- This part slides up and down inside a column and carries an instrument head on a level shaft.
- Datum: x from the centre, y back from the column's front face, z up from the part's lower end.
- Rails: two, 16 mm, at x = ±26, y = 42, joined by a 5 mm web with a rib forward to y = 30. Their spacing varies slightly. Liners of 20 mm outside diameter run on them, each open toward the middle for the web, with lips 11.8 mm across at the opening that key it in the carriage.
- Column slot: 26 mm wide, lips back to y = 10.
- Head shaft: 16 mm spigot, 26 mm long, entering from the front at z = 199.5, held by an M6 screw from above. Load 60 N, 145 mm in front.
- Handle arm: 6 mm plate on the centre plane, up to z = 96, with M5 cross screws at y = 12, z = 42 and 88.
- Release lever: 5 mm plate below the arm, on a 6 mm pin at y = 16, z = 22.
- End plates: M5 at (±26, 58), both ends.
- Travel 150 mm by hand; 3,000 a year.

The rails ask for one long, constant section, so the carriage is extruded in 6063-T6, sawn to 230 mm, milled and anodised. The head's moment about the rails is 60 N × 187 mm = 11 N m. Over 230 mm that is only about 49 N at each end of the liners.

One liner bore is round. The other is a slot that lets its liner shift 0.6 mm each way, so varying rail spacing cannot jam the slide. The metal between the bores is left out, 12 mm across, for the rails' web and the liners' lips, and the middle stops at y = 28, 2 mm short of the rib.

A 24 mm wide nose fills the column slot with 1 mm on each side. A 6.1 mm slot milled up its middle takes both arm and lever, with their cross holes through the nose.

The shaft hole is 28 mm deep. The load acts 158 mm from the spigot's middle, so its peak pressure is 6 × 60 × 158 / (16 × 26²) + 60 / (16 × 26) = 5.4 MPa.

CAD program (OpenSCAD, mm):

```openscad
// Carriage. Its lower end lies at z = 124 here, not at 0:
// take 124 off any z below to get the height above that end.

$fn = 96;
eps = 0.01;

PORT_THREAD = 18;
PORT_D = 5;
RAIL_X = 26;
RAIL_Y = 42;
LINER_D = 20;
RAILS = [[-RAIL_X, RAIL_Y], [RAIL_X, RAIL_Y]];
LINER_FLOAT = 0.6;  // the left liner shifts so far each way to suit the rails' spacing
// carriage
CARRIAGE_Z = 124;
CARRIAGE_TOP = 354;
NOSE_HALF = 12;
NOSE_DEPTH = 28;
CARRIAGE_PORTS = [[-RAIL_X, 58], [RAIL_X, 58]];
ARM_SLOT = 6.1;
ARM_SLOT_TOP = 222;
ARM_SCREWS = [[12, 166], [12, 212]];  // [y, z]
LEVER_PIN = [16, 146];
PIVOT_Z = 323.5;
SPIGOT_D = 16;

// The points that round corner p, between its neighbours a and b, to radius p[2].
function corner(a, p, b) =
    let (at = [p[0], p[1]], r = p[2])
    r == 0 ? [at] :
    let (
        to_a = [a[0], a[1]] - at,
        to_b = [b[0], b[1]] - at,
        u = to_a / norm(to_a),
        v = to_b / norm(to_b),
        half = acos(u * v) / 2,
        centre = at + (u + v) / norm(u + v) * r / sin(half),
        start = at + u * r / tan(half) - centre,
        first = atan2(start[1], start[0]),
        sweep = (cross(-u, v) > 0 ? 1 : -1) * (180 - 2 * half),
        steps = ceil($fn * abs(sweep) / 360)
    )
    [for (i = [0 : steps])
        centre + r * [cos(first + sweep * i / steps), sin(first + sweep * i / steps)]];

// A face from corners [x, y, r].
module outline(points) {
    n = len(points);
    polygon([for (i = [0 : n - 1])
        each corner(points[(i + n - 1) % n], points[i], points[(i + 1) % n])]);
}

// A whole outline from its half at x > 0.
function mirrored(half) = concat(
    half,
    [for (i = [len(half) - 1 : -1 : 0]) [-half[i][0], half[i][1], half[i][2]]]
);

module carriage_section() {
    difference() {
        union() {
            outline(mirrored([
                [NOSE_HALF, 0, 1],
                [NOSE_HALF, 22, 2],
                [RAIL_X + 8, 22, 3],
                [RAIL_X + 8, 34, 0],
                [18, 34, 0],
                [14, NOSE_DEPTH, 2]
            ]));
            for (p = RAILS) translate(p) circle(d = LINER_D + 9);
            for (p = CARRIAGE_PORTS) translate(p) circle(r = 5.5);
        }
        for (p = CARRIAGE_PORTS) translate(p) circle(r = 2.1);
        translate(RAILS[0])
            hull()
                for (x = [-LINER_FLOAT, LINER_FLOAT])
                    translate([x, 0]) circle(d = LINER_D);
        translate(RAILS[1]) circle(d = LINER_D);
        translate([0, RAIL_Y]) square([2 * RAIL_X, 12], center = true);
    }
}

// A sawn profile with its screw ports tapped at both ends.
module tapped_length(z0, z1, ports, d) {
    difference() {
        translate([0, 0, z0]) linear_extrude(z1 - z0) children();
        for (p = ports, z = [z0 - eps, z1 - PORT_THREAD])
            translate([p[0], p[1], z]) cylinder(d = d, h = PORT_THREAD + eps);
    }
}

// A frame whose z points to +x.
module across(p) {
    translate([0, p[0], p[1]]) rotate([0, 90, 0]) children();
}

module arm_screw() {
    translate([0, 0, -NOSE_HALF - eps]) cylinder(r = 2.75, h = 2 * NOSE_HALF + 2 * eps);
    translate([0, 0, NOSE_HALF - 2.85]) cylinder(r1 = 2.75, r2 = 5.6 + eps, h = 2.85 + eps);
}

module carriage() {
    difference() {
        tapped_length(CARRIAGE_Z, CARRIAGE_TOP, CARRIAGE_PORTS, PORT_D)
            carriage_section();

        rotate([90, 0, 0])
            translate([0, 0, -NOSE_DEPTH - 1])
                linear_extrude(NOSE_DEPTH + 2)
                    outline(mirrored([
                        [ARM_SLOT / 2, CARRIAGE_Z - 1, 0],
                        [ARM_SLOT / 2, ARM_SLOT_TOP + 4, ARM_SLOT / 2 - 0.01]
                    ]));

        across(LEVER_PIN) cylinder(d = 6, h = 2 * NOSE_HALF + 2 * eps, center = true);
        for (p = ARM_SCREWS) across(p) arm_screw();

        translate([0, -eps, PIVOT_Z])
            rotate([-90, 0, 0])
                cylinder(d = SPIGOT_D, h = NOSE_DEPTH + 2 * eps);
        translate([0, NOSE_DEPTH / 2, PIVOT_Z])
            cylinder(d = 6.6, h = CARRIAGE_TOP - PIVOT_Z + eps);
    }
}

carriage();
```
